- Carries chips down eight parallel lanes on a 45° slope, leads down, by gravity. One per machine, 100 machines a year.
- Datum: upstream end y = 0, running to negative y; z = 0 is the face under the chip's body; x = 0 in the middle.
- Chips: 19.2 mm long, lead rows 7.62 apart, leads hanging up to 4.3 below the body, up to 7 g, static-sensitive.
- Lanes 17 mm apart, at x = ±8.5 to ±59.5. A shuttle hands chips over across a 0.5 mm gap.
- The next slide starts at y = −215; two bars under the joint take 3 mm dowels at (±34, −205) and M4 screws at (±34, −191).
- Two 5 mm shoulder screws with M4 threads set its place: shoulders end at x = ±67, y = −50, z = −8.5.
- Supports from a bed at z = −62, M4, at (±51, −195).
- Sensors below look up through each lane at y = −109. Their board hangs from the slide on M3 posts at (±51, −134).
- An earth strap screws on from below, M4, at (34, −165).
- A cover screws on top, M3, at (±34, −14) and (0, −198).

I let each chip sit astride a rail. The rail is 6 mm wide, which fits between the lead rows with about 0.7 mm a side, and slots 2.5 wide and 5 deep take the 4.3 mm leads. Between lanes a 6 mm land remains to carry the cover.

The slide is milled from flat 6061 bar, 134 × 215 × 12 mm, with the rails cut last. The thickness comes from the side threads: the M4 holes at z = −8.5 pass 1.5 mm under the slot floors.

At the hand-over each rail narrows by 0.8 mm a side and drops 0.8 mm over 5 mm, so a chip arriving slightly off line or low doesn't catch. For the sensors, a 9 × 4 mm window goes through each rail, with a wider pocket below.

Black nickel covers it, because it conducts; anodising would hold the charge on the chips.

The model, in FreeCAD:

```python
"""Upper slide."""

import math
import FreeCAD as App
import Part
from FreeCAD import Vector

X, Z = Vector(1, 0, 0), Vector(0, 0, 1)
PITCH = {2.5: 0.45, 3: 0.5, 4: 0.7, 5: 0.8, 6: 1, 10: 1, 12: 1.5}  # coarse threads, but fine ones for M10 and M12
LANE_PITCH = 17
RAIL_WIDTH, SLOT_WIDTH, SLOT_DEPTH = 6, 2.5, 5  # the rail between the lead rows, and the slots of the leads, which hang 4.3 at most
GROOVE_WIDTH = 10
LEAD_IN, LEAD_IN_LENGTH = 0.8, 5  # where a package is handed on, the rail is pointed and its top is ramped
OUTPUT_LANES = [(k - 3.5) * LANE_PITCH for k in range(8)]
LAND_2, LAND_3 = 2 * LANE_PITCH, 3 * LANE_PITCH  # lands between output lanes, from the middle
UPPER_LENGTH = 215
TRACK_HALF = 67
SLIDE_THICK = 12
UPPER_SIGHTS = ((-196, -118), (-100, -22))
UPPER_COVER_HOLES = [(-LAND_2, -14), (LAND_2, -14), (0, -198)]
TRACK_POSTS = [(x, -195) for x in (-LAND_3, LAND_3)]
TRACK_BOND = (LAND_2, -165)
TRACK_PIN_AT = (-50, -8.5)
SPLICE_DOWEL = 10
SPLICE_SCREW = 24
SPLICES = (-LAND_2, LAND_2)
LANE_SENSOR_Y = (UPPER_SIGHTS[0][1] + UPPER_SIGHTS[1][0]) / 2
SENSOR_WINDOW = (9, 4)
SENSOR_ROOM = (14, 8)
SENSOR_ROOF = -6
SENSOR_BOARD_HOLES, SENSOR_BOARD_Y = [(-LAND_3, -16), (LAND_3, -16)], LANE_SENSOR_Y - 9
SENSOR_BOARD_POSTS = [(x, SENSOR_BOARD_Y + y) for x, y in SENSOR_BOARD_HOLES]
CHAMFER = 0.4


def level(points, z):
    return [Vector(x, y, z) for x, y in points]


def across(points, x):
    return [Vector(x, y, z) for y, z in points]


def block(x0, x1, y0, y1, z0, z1):
    return Part.makeBox(x1 - x0, y1 - y0, z1 - z0, Vector(x0, y0, z0))


def drill(d, mouths, out, depth):
    return [Part.makeCylinder(d / 2, depth, p, -out) for p in mouths]


def seat(d, mouths, out, depth):
    """A reamed or bored hole right through, with a lead-in at both ends."""
    tools = drill(d, mouths, out, depth)
    for p in mouths:
        tools.append(Part.makeCone(d / 2 + CHAMFER, d / 2, CHAMFER, p, -out))
        tools.append(Part.makeCone(d / 2 + CHAMFER, d / 2, CHAMFER, p - out * depth, out))
    return tools


def tap_blind(size, mouths, out, depth):
    """A thread to depth, in a core hole that is three pitches deeper and ends in the drill's point."""
    core, floor = size - PITCH[size], depth + 3 * PITCH[size]
    tools = drill(size, mouths, out, depth) + drill(core, mouths, out, floor)
    for p in mouths:
        tools.append(Part.makeCone(core / 2, 0, core / 2 * math.tan(math.radians(20)), p - out * floor, -out))
    return tools


def slots(middles, length, width, z0, z1):
    """Round-ended slots along y between two heights."""
    tools = []
    r, h = width / 2, (length - width) / 2
    for x, y in middles:
        a, b = Vector(x + r, y - h, z0), Vector(x + r, y + h, z0)
        c, d = Vector(x - r, y + h, z0), Vector(x - r, y - h, z0)
        wire = Part.Wire([
            Part.LineSegment(a, b).toShape(),
            Part.Arc(b, Vector(x, y + h + r, z0), c).toShape(),
            Part.LineSegment(c, d).toShape(),
            Part.Arc(d, Vector(x, y - h - r, z0), a).toShape(),
        ])
        tools.append(Part.Face(wire).extrude(Vector(0, 0, z1 - z0)))
    return tools


def outline(corners):
    """A face through corners."""
    return Part.Face(Part.makePolygon(corners + corners[:1]))


def lead_slots(lanes, entry, leave, z0, z1):
    """Two slots a lane leave its rail standing; the rail is pointed at its entry."""
    inner, outer, taper = RAIL_WIDTH / 2, RAIL_WIDTH / 2 + SLOT_WIDTH, entry + math.copysign(LEAD_IN_LENGTH, leave - entry)
    tools = []
    for x in lanes:
        for s in (-1, 1):
            corners = [(x + s * outer, entry), (x + s * outer, leave), (x + s * inner, leave), (x + s * inner, taper), (x + s * (inner - LEAD_IN), entry)]
            tools.append(outline(level(corners, z0)).extrude(Vector(0, 0, z1 - z0)))
    return tools


def ramps(lanes, width, entry, run, z, fall):
    """In each lane the face at z starts `fall` off its height, and reaches it `run` further along y."""
    corners = [(entry, z), (entry + run, z), (entry, z + fall)]
    return [outline(across(corners, x - width / 2)).extrude(Vector(width, 0, 0)) for x in lanes]


UPPER_SPLICE_DOWELS, UPPER_SPLICE_SCREWS = [[(x, y) for x in SPLICES] for y in (SPLICE_DOWEL - UPPER_LENGTH, SPLICE_SCREW - UPPER_LENGTH)]

slide = block(-TRACK_HALF, TRACK_HALF, -UPPER_LENGTH, 0, -SLIDE_THICK, 0)
slide = slide.cut(lead_slots(OUTPUT_LANES, 0, -UPPER_LENGTH, -SLOT_DEPTH, 0))
slide = slide.cut(ramps(OUTPUT_LANES, GROOVE_WIDTH, 0, -LEAD_IN_LENGTH, 0, -LEAD_IN))
slide = slide.cut(slots([(x, LANE_SENSOR_Y) for x in OUTPUT_LANES], *SENSOR_WINDOW, SENSOR_ROOF, 0))  # the lane sensors look through these
slide = slide.cut(slots([(x, LANE_SENSOR_Y) for x in OUTPUT_LANES], *SENSOR_ROOM, -SLIDE_THICK, SENSOR_ROOF))
slide = slide.cut(drill(4, level(TRACK_POSTS + UPPER_SPLICE_SCREWS + [TRACK_BOND], 0), Z, SLIDE_THICK))
slide = slide.cut(drill(3, level(UPPER_COVER_HOLES + SENSOR_BOARD_POSTS, 0), Z, SLIDE_THICK))
slide = slide.cut(seat(3.03, level(UPPER_SPLICE_DOWELS, 0), Z, SLIDE_THICK))
for s in (-1, 1):
    slide = slide.cut(tap_blind(4, across([TRACK_PIN_AT], s * TRACK_HALF), X * s, 9))

result = slide.removeSplitter()
Part.show(result)
```
